An idler sprocket runs at 82 rpm in the slack run of a facer's drive chain, and this pin centres its ball bearing and holds it to the tensioner arm. The bearing's inner ring is 16 mm in bore, 24.4 mm outside and 17 mm wide, and lies against the arm, which is 7.94 mm thick and has an M8 thread on the ring's axis. The cover of the greased chain case lies 26.3 mm from the arm's face, the driving pull runs on the chain's other side, and 200 pins are needed a year.

The inner ring must be gripped so that it stays still. The pin's seat is therefore 16.5 mm long, half a millimetre less than the ring is wide: the screw pulls the head onto the ring before the pin can touch the arm. With a seat as long as the ring, the pin could bottom first and leave the ring loose.

The head is 23 mm across, inside the ring's 24.4 mm, so it stays off the turning parts of the bearing. It is 5 mm thick and countersunk for the M8 screw. Beyond the ring there are only 9.3 mm to the cover, and a cap head 8 mm high on top of the pin's own would hit it.

The seat measures 15.97 mm and slides into the ring by hand. Round the 9 mm screw hole it keeps a wall of about 3.5 mm. I turn it from C45 bar in two chuckings.

The model, in FreeCAD:

```python
"""Idler pin."""

import FreeCAD as App
import Part
from FreeCAD import Vector

CLEAR = {3: 3.4, 4: 4.5, 5: 5.5, 6: 6.6, 8: 9, 10: 11}  # clearance holes by thread
SHAFT_SHORT = 0.5
IDLER_BORE, IDLER_W, IDLER_HEAD_D, IDLER_HEAD_T = 16, 17, 23, 5
SUNK_HEAD = 2.24

shaft_l = IDLER_W - SHAFT_SHORT
head = Part.makeCylinder(IDLER_HEAD_D / 2, IDLER_HEAD_T)
shaft = Part.makeCylinder(IDLER_BORE / 2 - 0.015, shaft_l, Vector(0, 0, -shaft_l))
pin = head.fuse(shaft).removeSplitter()

end_edges = [
    e for e in pin.Edges
    if any(abs(e.CenterOfMass.z - z) < 1e-4 for z in (-shaft_l, IDLER_HEAD_T))
]
pin = pin.makeChamfer(0.5, end_edges)

# 90 degree countersink: the cone is as deep as its radius
sink_r = SUNK_HEAD * 8 / 2
hole = Part.makeCylinder(CLEAR[8] / 2, shaft_l + IDLER_HEAD_T + 2, Vector(0, 0, -shaft_l - 1))
sink = Part.makeCone(0, sink_r, sink_r, Vector(0, 0, IDLER_HEAD_T - sink_r))
pin = pin.cut(hole).cut(sink)

result = pin
Part.show(result)
```
